- Removable floor under a mower's belt drive. It keeps grass and stones from the blades out of the belt.
- Datum, deck at a 30 mm cut: x forward, y from the centreline, z up from the ground.
- Side walls: inner faces at y ±61, lower edges at z 65, with 7 mm holes at x −222 and x 147, z 81. The bolts go in from outside; nobody can reach a nut inside.
- Cross ribs at the ends: faces at x −247 and x 172.
- Above: pulleys down to z 90, and the alternator's shaft end down to z 70, at x −176, y −14.
- The cutter's 40 mm hub turns through the floor at x 52, y 0, at 3,000 rpm. Its flange below the floor is 78 mm across, so the cutter comes off before the guard.
- Below, blade screws pass up to z 52.
- 600 a year.

The space is a channel open at the bottom, so the guard is a shallow pan: a floor with a flange up each side wall. DC01 sheet, 2 mm, bends cleanly and stands up to stones between two supports 122 mm apart. Laser cutting and two bends make it.

The floor lies at z 65 to 67, level with the walls' edges, so nothing hangs towards the blades. The alternator's shaft still clears it by 3 mm. The pan is 417 mm long, with 1 mm free at each rib. Across, it measures 121 mm over its flanges, 0.5 mm free at each wall: the walls stand 122 mm apart, and a pan of that full width has no play, so paint alone makes it jam. The bolts draw the flanges out to the walls. That can lift the middle of the floor by about 1 mm, which leaves the alternator's shaft 2 of its 3 mm.

The flanges are 27 mm high and carry clinch nuts for M6 in 8.75 mm holes. With the cutter off, the fitter needs only a spanner from outside. The hub passes through a 44 mm hole with 2 mm all round: small enough to keep most grass out, large enough for a turning part.

The model, in build123d:

```python
"""Belt guard. The floor of the belt's box: a shallow pan between the belt walls, from rib to rib."""

from build123d import *

DECK_TOP = 125
RIB_X = (-247, 172)
RIB_BOTTOM = 65
BELT_WALL_Y = 61
ENGINE_X = 52
GUARD_T, GUARD_H, GUARD_GAP, GUARD_BOLTS = 2, 27, 1, [(-222, 81), (147, 81)]
GUARD_PLAY = 0.5  # at each wall, so that the painted pan goes in; the bolts draw the flanges out
ADAPTER_D = 40
CLINCH = {4: (5.4, 7.9, 2), 6: (8.75, 11, 4)}  # hole, body, height


def folded(points, t):
    """The section of a sheet along points, its middle line; the inside radius is one thickness."""
    with BuildSketch() as sketch:
        with BuildLine():
            FilletPolyline(*points, radius=1.5 * t)
        trace(line_width=t)
    return sketch.sketch


def at_x(x):
    return Plane.YZ.offset(x)


def at_y(y):
    """Sketch coordinates are x and z; the normal points to the right (-y)."""
    return Plane.XZ.offset(-y)


y, z, top = BELT_WALL_Y - GUARD_PLAY - GUARD_T / 2, RIB_BOTTOM + GUARD_T / 2, RIB_BOTTOM + GUARD_H
with BuildPart() as guard:
    extrude(at_x(RIB_X[0] + GUARD_GAP) * folded([(-y, top), (-y, z), (y, z), (y, top)], GUARD_T), RIB_X[1] - RIB_X[0] - 2 * GUARD_GAP, dir=(1, 0, 0))
    with Locations(at_y(0)):
        with Locations(*GUARD_BOLTS):
            Hole(CLINCH[6][0] / 2)
    with Locations((ENGINE_X, 0)):
        Hole(ADAPTER_D / 2 + 2, DECK_TOP)

result = guard.part
```
